When a chip conveyor is reversed to free a jam, its belt comes off the head sprockets slack. Something beside each sprocket has to lift it back onto its track.

Datum: the head shaft's axis and the middle plane of one side chain.

- The track's running face starts 65 mm from the axis toward the tail and 36.6 mm above it.
- The take-up can slide the shaft from there, by up to 25 mm toward the head and 20 mm toward the tail. The track and the wall stay put.
- The casing wall is 24.15 mm outboard of the chain's middle.
- The sprocket is 106 mm across, with teeth 8 mm wide.
- The chain's outer side bars lie 7.65 to 10.15 mm outboard. They are 16 mm high and centred on the pins. The rollers are 19.05 mm across.
- The slack belt may sag 5 mm.
- Load: two pitches of belt and chips, about 12 N a side.
- Wet with coolant and chips.
- 400 a year, two in each conveyor.

The load is tiny, so position decides everything. The piece must reach past the track's end, beside the teeth, and catch the outer side bars.

Between the tooth face and the casing wall there are 24.15 - 4 = 20.15 mm. Flat bar 18 wide, set against the wall, leaves 2.15 to the teeth and still lies under the outer bars. It is 4 thick and 55 long, sawn from S235 and welded to the wall. Its tip ends 10 short of the axis, or 35 short when the take-up is right out, which is still beside the teeth.

It is mounted dipping 5 degrees toward the head, so its tip lies 55 x sin 5° = 4.8 below the track. The side bars normally pass 1.5 above the track's level. The tip therefore catches a belt that sags by up to 6.3, against the 5 asked for. The end at the track is sawn with a 5 degree bevel, so that it meets the track squarely.

CAD program (CadQuery, mm):

```python
"""Track nose. Carries the upper track on beside the sprocket. In reverse it lifts the slack belt by its outer side bars, and leads the rollers onto the track.

Drawn level, before it is dipped. The origin is the middle of the top edge that meets the track; x points to the tail and z up."""

import math
import cadquery as cq

TRACK_NOSE_L, TRACK_NOSE_W, TRACK_NOSE_T, TRACK_NOSE_DIP = 55, 18, 4, 5  # it dips so many degrees

result = (
    cq.Workplane("XZ")
    .polyline([
        (0, 0),
        (-TRACK_NOSE_L, 0),
        (-TRACK_NOSE_L, -TRACK_NOSE_T),
        (-TRACK_NOSE_T * math.tan(math.radians(TRACK_NOSE_DIP)), -TRACK_NOSE_T),
    ])
    .close()
    .extrude(TRACK_NOSE_W / 2, both=True)
)
```
